- Holds a ball bearing of a cross shaft that drives a gantry's belts.
- Datum: the shaft's axis, 39 mm above a 5 mm steel shelf; "behind" is away from the belts.
- Bearing: 12 x 28 x 8 mm, sealed. Its outer ring stands still and must slide in along the shaft; the ring's face may be covered down to 22 mm diameter.
- The belts pull the shaft forward with up to 300 N. It turns at 333 rpm.
- One block in two stands beside the motor's belt instead, which pulls it backward with less than 150 N.
- Shelf: M5 threads 22 and 36 mm behind the axis. The drive is lowered in and fixed from above.
- A beam overhead blocks a tool from 36 to 6 mm ahead of the axis. A wall stands 36 mm ahead.
- A glass tube fitted later runs across above, its underside 65 mm over the shelf.
- 1,000 a year.

The screws can only go behind the shaft, so the block has to resist tipping forward. The pull makes 300 x 39 = 11.7 N m. I run the foot 22 mm ahead of the axis. Its corner radius takes 3 mm of that, so the screws stand 41 and 55 mm from the tipping edge and take 102 and 137 N. Beside the motor the block tips backward, over an edge 40 mm behind the axis. There 150 x 39 = 5.9 N m puts 310 N on the screw 18 mm from that edge and 69 N on the one 4 mm from it, which M5 still bears easily.

The body is 65 mm long, 60 mm high and 12 mm thick, 5 mm below the glass tube. The screws run down through its thickness. A 9 mm bore from above takes their heads to 35 mm over the shelf, so M5 x 40 reaches exactly through the shelf's 5 mm of thread.

The seat is bored to 28.01 mm, 8 mm deep, with a 0.5 mm lead-in, so that the standing ring slides in. It is held to H7, 28.000 to 28.021 mm, and plugged for anodising, as a coat of 10 µm would narrow it by about 0.01 mm. Behind it a 22 mm hole leaves a shoulder on the outer ring only.

6061-T6 is milled from the solid in three set-ups and anodised. The round seat needs a bored block; folded sheet wouldn't hold the fit.

CAD program (build123d, mm):

```python
"""Bearing block, drawn lying down: the origin is on the shaft's axis, z runs along the shaft, y up from the shelf and x to the rear. So UP here is along the shaft, and BACK is up from the shelf."""

from build123d import *

UP = (0, 0, 1)
DOWN = (0, 0, -1)
BACK = (0, 1, 0)
CUT = Mode.SUBTRACT
CLEAR = {3: 3.4, 4: 4.5, 5: 5.5, 6: 6.6}  # ISO 273 clearance holes
LEAD_IN = 0.5
SHELF_Z = 870
BELT_R = 12
BEARING = (12, 28, 8)
BEARING_LIP = 22
BEARING_SEAT = 28.01
GANTRY_Z = 921
SHAFT_Z = GANTRY_Z - BELT_R
PILLOW = 12
PILLOW_HIGH = 60
PILLOW_FRONT = 22
BLOCK_SCREWS = (22, 36)
PILLOW_SINK = 9
PILLOW_FLOOR = 35


def boss(d, points, way, length, mode=Mode.ADD):
    with Locations(*[Plane(p, z_dir=way) for p in points]):
        Cylinder(d / 2, length, align=(Align.CENTER, Align.CENTER, Align.MIN), mode=mode)


def drill(d, points, way, depth):
    boss(d, points, way, depth, CUT)


def seat(d, at, way, depth):
    """A bore with its lead-in."""
    drill(d, [at], way, depth)
    with Locations(Plane(at, z_dir=way)):
        Cone(d / 2 + LEAD_IN, d / 2, LEAD_IN, align=(Align.CENTER, Align.CENTER, Align.MIN), mode=CUT)


def pad(plane, size, depth, radius, points=((0, 0),), mode=Mode.ADD):
    with BuildSketch(plane) as shape:
        with Locations(*points):
            RectangleRounded(size[0], size[1], radius)
    extrude(shape.sketch, depth, mode=mode)


side = -1
screws = BLOCK_SCREWS

base, long = SHELF_Z - SHAFT_Z, PILLOW_FRONT + screws[1] + 7
with BuildPart() as p:
    pad(Plane.XY, (long, PILLOW_HIGH), PILLOW, 3, [(side * (PILLOW_FRONT - long / 2), base + PILLOW_HIGH / 2)])
    drill(BEARING_LIP, [(0, 0)], UP, PILLOW)
    seat(BEARING_SEAT, (0, 0, PILLOW), DOWN, BEARING[2])
    drill(CLEAR[5], [(-side * y, base, PILLOW / 2) for y in screws], BACK, PILLOW_FLOOR)
    drill(PILLOW_SINK, [(-side * y, base + PILLOW_FLOOR, PILLOW / 2) for y in screws], BACK, PILLOW_HIGH - PILLOW_FLOOR)

result = p.part
```
